The nose of a 95 g cat toy car rests on one small free wheel. Its axle is a fixed steel pin of 1.5 mm, 6.8 above the floor, in a fork that doesn't swivel. When the car spins, the wheel must skid sideways without gripping.

From the pin's centre, the fork's cheeks stand 2.2 to each side, and the slot's roof is at a radius of 7.3 with inner corners rounded to 0.9. Normal load is 0.25 N at up to 0.94 m/s on hard floors, with hair and dust about. A paw on the nose adds 15 N. Nobody will oil it. Yearly need: 200,000.

Running dry on steel and skidding on hard floors both ask for low friction, so the wheel is acetal, moulded in one piece with no bush or tyre. The axle's height sets the radius at 6.8 mm.

The tread is 3.3 wide and fully round. It touches the floor at a small spot, slides sideways without an edge to catch, and clears the slot's rounded corners. The hub is 3.9 wide, which leaves 0.25 to each cheek and keeps the rim from rubbing.

The bore is 1.65 on the 1.5 pin. Under a paw the pressure is 15/(1.5 × 3.9) = 2.6 MPa, which acetal bears. Between hub and rim the web is thinned to 1.6 mm, but the rim itself stays solid, 3.3 wide and 2.8 deep. It sets last, and can sink or hold voids if it's fed through the web, so the gate goes on the rim's flat side and is cut flush. But for the bore's lead-in, the wheel is the same on both sides, so the mould parts round the middle of the tread. That line runs where the wheel meets the floor, and flash there would be an edge to catch, so it's held to 0.05 mm at most. The wheel runs either way round, but the lead-in must face the side from which the pin is pressed in.

The model, in build123d:

```python
"""Front wheel."""

from build123d import *

CUT = Mode.SUBTRACT
RUNNING = 0.15
NOSE_R = 6.8
NOSE_W = 3.3
CHEEK_IN = 2.2
NOSE_PIN_D = 1.5


def turned(points):
    """A solid of revolution about Z through (radius, z)."""
    return Solid.revolve(Face(Wire.make_polygon([(r, 0, z) for r, z in points])), 360, Axis.Z)


def bore(d, z0, z1, lead=0.2):
    """A through bore with a lead-in at its lower mouth."""
    return turned([(0, z0), (d / 2 + lead, z0), (d / 2, z0 + lead), (d / 2, z1), (0, z1)])


hub, web = CHEEK_IN - 0.25, 0.8
with BuildPart() as wheel:
    with BuildSketch(Plane.XZ):
        with Locations((NOSE_R - NOSE_W / 2, 0)):
            Circle(NOSE_W / 2)
        Polygon((0, -hub), (1.8, -hub), (1.9, -web), (3.8, -web), (4, -NOSE_W / 2), (NOSE_R - NOSE_W / 2, -NOSE_W / 2), (NOSE_R - NOSE_W / 2, NOSE_W / 2),
                (4, NOSE_W / 2), (3.8, web), (1.9, web), (1.8, hub), (0, hub), align=None)
    revolve(axis=Axis.Z)
    add(bore(NOSE_PIN_D + RUNNING, -hub, hub), mode=CUT)

result = wheel.part
```
